We need the insert that holds three finger tracks on a carbon hand socket. It is laminated in for good, and the carbon takes the bending. 500 a year; knuckle spacing varies a little from wearer to wearer.

Positions (x to fingertips, y to thumb, z to back), fan, roll: (-1.5, 21, -1.5), 2°, -3°; (1.2, 0, 0), -4°, 0°; (-2, -20.5, -1), -9°, 3°.

About each knuckle axis, angles measured from x toward the back:
- The track seats at 11.7 mm radius. Between its ends it bellies in to 10 mm.
- M2 screws at 45° and -94°, 2.8 mm each side of the middle.
- Beside each pair, 2.2 mm to its palm side, a key on the track reaches in to 9.4 mm radius. It must bear on your part with 2.8 kN.
- Stay outside 7.2 mm radius, where the laminate ends.

Sweat will reach it.

Three curved stations at different angles would mean many set-ups on a mill. One mould for wax patterns repeats them 500 times a year, so the bracket is investment cast in 316, which stands sweat and stays ductile.

Each screw has a 4.2 mm boss, tapped M2, that reaches the track's seat at 11.7 mm. A bar 9.4 mm wide joins each pair. Its palm-side face, ground after casting, takes the key over a height of 1.76 mm: 2,800 / (9.4 × 1.76) = 169 MPa, against a yield of about 230. A 0.6 mm bevel on the bar clears the root of the key.

A strap from 7.8 to 9.1 mm radius links the two bars and passes under the track's belly with 0.9 mm to spare. Alone it couldn't carry the finger's moment, so it has three windows that the carbon fills.

Rods of 1.3 and 1.4 mm join the stations. They are thin enough to bend, so one casting can be set to closer knuckles or another fan. Being straight, they can't be bent longer: for knuckles wider apart they are cut, and each station is held in place by itself until the resin has cured.

The part in CadQuery (millimetres):

```python
"""Mounting bracket."""

import math
import cadquery as cq


def polar(radius, angle, centre=(0, 0)):
    return (centre[0] + radius * math.cos(math.radians(angle)), centre[1] + radius * math.sin(math.radians(angle)))


FINGERS = {  # knuckle centre on the socket, fan toward the thumb, roll
    "index": ((-1.5, 21, -1.5), 2, -3),
    "middle": ((1.2, 0, 0), -4, 0),
    "ring": ((-2, -20.5, -1), -9, 3),
}
TRACK_IN = 11.7
KEY_FACE = 2.2
KEY_R = 9.4
SCREW_ANGLES = (45, -94)
SCREW_HALF = 2.8
SCREW_D = 2
STRAP_IN, STRAP_OUT, STRAP_HALF, BOSS_D, RODS = 7.8, 9.1, 4.7, 4.2, (1.3, 1.4)  # mounting bracket, laminated into the shell
BAR_BEVEL = 0.6  # a bar joins each pair of bosses, and the track's key bears on its face; the bevel clears the key's root
BRACKET_PULL = sum(SCREW_ANGLES) / 2
ROD_R = (STRAP_IN + STRAP_OUT) / 2


def station(finger):
    """A finger's place on the socket."""
    centre, fan, roll = FINGERS[finger]
    return cq.Location(centre) * cq.Location((0, 0, 0), (0, 0, 1), fan) * cq.Location((0, 0, 0), (1, 0, 0), roll)


def radial(radius, angle, y=0):
    """A place on the track, with z pointing outward."""
    x, z = polar(radius, angle)
    return cq.Location((x, y, z), (0, 1, 0), 90 - angle)


def pin(place, diameter):
    """A cylinder centred on a place on the track."""
    return cq.Workplane(cq.Plane(place)).cylinder(6, diameter / 2)


def sector(inner, outer, start, end, far=20):
    """A ring sector in side view, extruded to far on both sides of the finger."""
    middle = (start + end) / 2
    return (
        cq.Workplane("XZ", origin=(0, far, 0))
        .moveTo(*polar(inner, start))
        .threePointArc(polar(inner, middle), polar(inner, end))
        .lineTo(*polar(outer, end))
        .threePointArc(polar(outer, middle), polar(outer, start))
        .close()
        .extrude(2 * far)
    )


def bar(angle, *corners, far=20):
    """A bar at a pair of screws. Corners: how far out along their centre line, and how far to its palm side."""
    points = [polar(offset, angle - 90, polar(radius, angle)) for radius, offset in corners]
    return cq.Workplane("XZ", origin=(0, far, 0)).polyline(points).close().extrude(2 * far)


def bracket_station():
    """One station of the mounting bracket."""
    top = math.sqrt(TRACK_IN ** 2 - KEY_FACE ** 2) - BAR_BEVEL
    one = sector(STRAP_IN - 1, STRAP_OUT, SCREW_ANGLES[1], SCREW_ANGLES[0], far=STRAP_HALF)
    for angle in SCREW_ANGLES:
        for y in (SCREW_HALF, -SCREW_HALF):
            one = one.union(pin(radial(KEY_R, angle, y), BOSS_D))
        one = one.union(
            bar(angle, (STRAP_IN - 1, 0), (STRAP_IN - 1, KEY_FACE), (TRACK_IN, KEY_FACE), (TRACK_IN, 0), far=STRAP_HALF)
        )
        one = one.cut(bar(angle, (top - 1, KEY_FACE + 1), (top + 2, KEY_FACE + 1), (top + 2, KEY_FACE - 2)))
    one = one.intersect(sector(STRAP_IN, TRACK_IN, -120, 70))

    x, z = polar(1, BRACKET_PULL)
    pull = cq.Plane(origin=(0, 0, 0), xDir=(0, 1, 0), normal=(x, 0, z))
    along_pull = cq.selectors.ParallelDirSelector(cq.Vector(x, 0, z))
    for centre, width, height, r in (
        ((0, -4.7), 6.2, 2.8, 1),
        ((2.65, 1.9), 1.1, 7.8, 0.5),
        ((-2.65, 1.9), 1.1, 7.8, 0.5),
    ):
        window = cq.Workplane(pull).center(*centre).rect(width, height).extrude(12).edges(along_pull).fillet(r)
        one = one.cut(window)
    return one


def bracket_casting():
    """Three stations of the mounting bracket, joined by rods."""
    one = bracket_station().val()
    casting = cq.Workplane()
    for finger in FINGERS:
        casting = casting.union(cq.Workplane(obj=one.moved(station(finger))))
    for pair in zip(FINGERS, list(FINGERS)[1:]):
        for angle, d in zip(SCREW_ANGLES, RODS):
            a, b = [
                cq.Vector(*(station(f) * radial(ROD_R, angle, y)).toTuple()[0])
                for f, y in zip(pair, (0.7 - STRAP_HALF, STRAP_HALF - 0.7))
            ]
            rod = cq.Solid.makeCylinder(d / 2, (b - a).Length, a, b - a)
            casting = casting.union(cq.Workplane(obj=rod))
    return casting


def track_screw_places(finger, radius):
    return [station(finger) * radial(radius, angle, y) for angle in SCREW_ANGLES for y in (SCREW_HALF, -SCREW_HALF)]


bracket = bracket_casting()
for finger in FINGERS:
    for place in track_screw_places(finger, KEY_R):
        bracket = bracket.cut(pin(place, SCREW_D))

result = bracket
```
